Our robot nods with a small actuator inside its neck. Something has to carry the head on that actuator's output, and that's your part. One per robot, so 50 a year.

Use the nodding axis as datum, with X across the head from its middle.

The actuator's output face is at X 20 and looks outward. It has a 12 mm pilot, 2 mm high, four M3 threads on a 22 mm circle, and a hollow centre from which the camera's cable comes out. The cable needs a 9 mm hole with a grommet. The head's cameras and covers stand on a flat shelf, 3 mm thick, whose underside is 44 mm above the axis. It has two 3.4 mm holes at X 24, 18 mm ahead and behind.

The head nods from 25 degrees up to 45 down. Behind the actuator stands the neck's own cover, printed in nylon, which doesn't nod. The front edge of its top is 29 mm behind the axis and 12 mm above it, and your part has to swing clear of it. The actuator peaks at 5 N·m. It all runs indoors, under covers.

The shelf's holes lie just outside the output face, so a single upright plate joins the two. It is milled from 6061 plate. The load is light: 5 N·m on four screws at 11 mm radius is about 114 N each.

Thickness comes from the top edge, not from strength. The two M3 threads for the shelf go into that edge at X 24, and 8 mm of plate puts them in its middle with 2.5 mm on each side. The same 8 mm lets the output screws sit 5 mm deep, so their heads stay below the outer face.

A 12 mm recess, 2.5 mm deep, centres the plate on the pilot, and a 9 mm hole runs on through it for the cable. At the top the plate is 46 mm wide, which carries the screws 36 mm apart and steadies the shelf fore and aft. It tapers to 28 mm at its rounded lower end.

The neck's cover keeps the top from being wider. With the head 25 degrees up, the plate's rear edge passes 1.4 mm from the cover's top. A top 50 mm wide would pass only 0.1 mm from it, and a printed cover can easily be 0.3 mm out, so the two might rub. The 46 mm still leave 2.6 mm of metal between the sloping edge and the lower end of each shelf thread, no less than the thread has on its other two sides.

The model, in CadQuery:

```python
"""Head cheek."""

import cadquery as cq

SERVO_L = 40
SERVO_PILOT = 12
SHELF_Z, SHELF_T = 44, 3
PILOT_H = 2
LEAD_IN = 0.4

PITCH = 0.5  # M3
CLEARANCE = 3.4
HEAD_D = 5.5
SCREW_D, SCREW_L = 3, 8
SERVO_GRIP = 3
THICKNESS = 8

inner = cq.Workplane("YZ", origin=(SERVO_L / 2, 0, 0))
outer = cq.Workplane("YZ", origin=(SERVO_L / 2 + THICKNESS, 0, 0))
shelf = cq.Workplane("XY", origin=(SERVO_L / 2 + 4, 0, SHELF_Z))
SHELF_SCREWS = [(0, -18), (0, 18)]

# its rear edge clears the neck's cover with the head up
cheek = (
    inner.polyline([(14, -15), (23, SHELF_Z), (-23, SHELF_Z), (-14, -15)])
    .close()
    .extrude(THICKNESS)
    .edges("|X").edges("<Z").fillet(10)
    .edges("|X").edges(">Z").fillet(2)
)

# servo seat: pilot with a lead-in, and counterbored screws
cheek = (
    cheek.copyWorkplane(inner)
    .circle(SERVO_PILOT / 2)
    .cutBlind(PILOT_H + 0.5)
    .faces("<X")
    .edges(cq.selectors.NearestToPointSelector((SERVO_L / 2, 0, 0)))
    .chamfer(LEAD_IN)
    .copyWorkplane(outer)
    .polarArray(22 / 2, 45, 360, 4)
    .cboreHole(CLEARANCE, HEAD_D + 0.6, THICKNESS - SERVO_GRIP)
)

# cable way
cheek = cheek.copyWorkplane(outer).pushPoints([(0, 0)]).hole(9)

# Threads that end 2 pitches past the screw's tip with the tap drill beyond
thread = SCREW_L + 2 * PITCH - SHELF_T
cheek = (
    cheek.copyWorkplane(shelf)
    .pushPoints(SHELF_SCREWS)
    .hole(SCREW_D, thread)
    .copyWorkplane(shelf)
    .pushPoints(SHELF_SCREWS)
    .hole(SCREW_D - PITCH, thread + 2 * PITCH)
)

result = cheek
```
